In a small toggle gripper this pin joins a jaw's tail to its two links and lets them swing. The tail is 6 mm thick with a 3 mm hole; on each side lie a link and a spacer, 1.2 mm each, and the whole stack with its play measures 11.28 mm. The links may be the outer pair, with their middles 4.96 mm from the tail's middle plane, and each presses with up to 196 N. Side plates stand 16 mm apart, and mounting screws can stand 0.5 mm inside each. The pin must hold the stack together, and parts are laid on it from one side. We fit 10,000 a year.

Parts are stacked from one side, so one end gets a fixed head and the other a clip. Cold heading forms the 5 × 1.2 mm head on 16MnCr5 wire with almost no waste at 10,000 a year.

The shank is 2.96 mm, for 0.04 mm of play in the 3 mm holes. The tail supports it up to about 2.7 mm from the middle, since the hole's edges are broken. Each outer link therefore bends it with 196 × 2.26 = 443 N·mm, or 174 MPa. The core carries that, and a hardened, ground surface resists the swinging links.

A groove of 2.3 mm diameter and 0.65 mm width starts exactly at the stack's 11.28 mm, outside the loaded length, and takes a standard E-clip. Another 0.8 mm of pin backs the clip. Head to end is 13.9 mm, inside the 15 mm left between mounting screws.

CAD program (FreeCAD, mm):

```python
"""Link pin."""

import FreeCAD as App
import Part
from FreeCAD import Vector

BREAK = 0.3
WEB_T = 6
LINK_T = 1.2
PIN_HOLE = 3
LINK_PLAY = 0.08
PIN_D, PIN_HEAD_D, PIN_HEAD_T, PIN_END = PIN_HOLE - 0.04, 5, 1.2, 0.8
PIN_GROOVE_D = 2.3
PIN_GROOVE_W = 0.65
PIN_GRIP = WEB_T + 4 * LINK_T + 6 * LINK_PLAY
PIN_L = PIN_GRIP + PIN_GROOVE_W + PIN_END


def half_section():
    """The face that is revolved about x."""
    points = [
        (-PIN_HEAD_T, 0),
        (-PIN_HEAD_T, PIN_HEAD_D / 2 - BREAK),
        (-PIN_HEAD_T + BREAK, PIN_HEAD_D / 2),
        (0, PIN_HEAD_D / 2),
        (0, PIN_D / 2),
        (PIN_GRIP, PIN_D / 2),
        (PIN_GRIP, PIN_GROOVE_D / 2),
        (PIN_GRIP + PIN_GROOVE_W, PIN_GROOVE_D / 2),
        (PIN_GRIP + PIN_GROOVE_W, PIN_D / 2),
        (PIN_L - BREAK, PIN_D / 2),
        (PIN_L, PIN_D / 2 - BREAK),
        (PIN_L, 0),
    ]
    corners = [Vector(x, r, 0) for x, r in points]
    return Part.Face(Part.makePolygon(corners + corners[:1]))


pin = half_section().revolve(Vector(0, 0, 0), Vector(1, 0, 0), 360)

result = pin
Part.show(result)
```
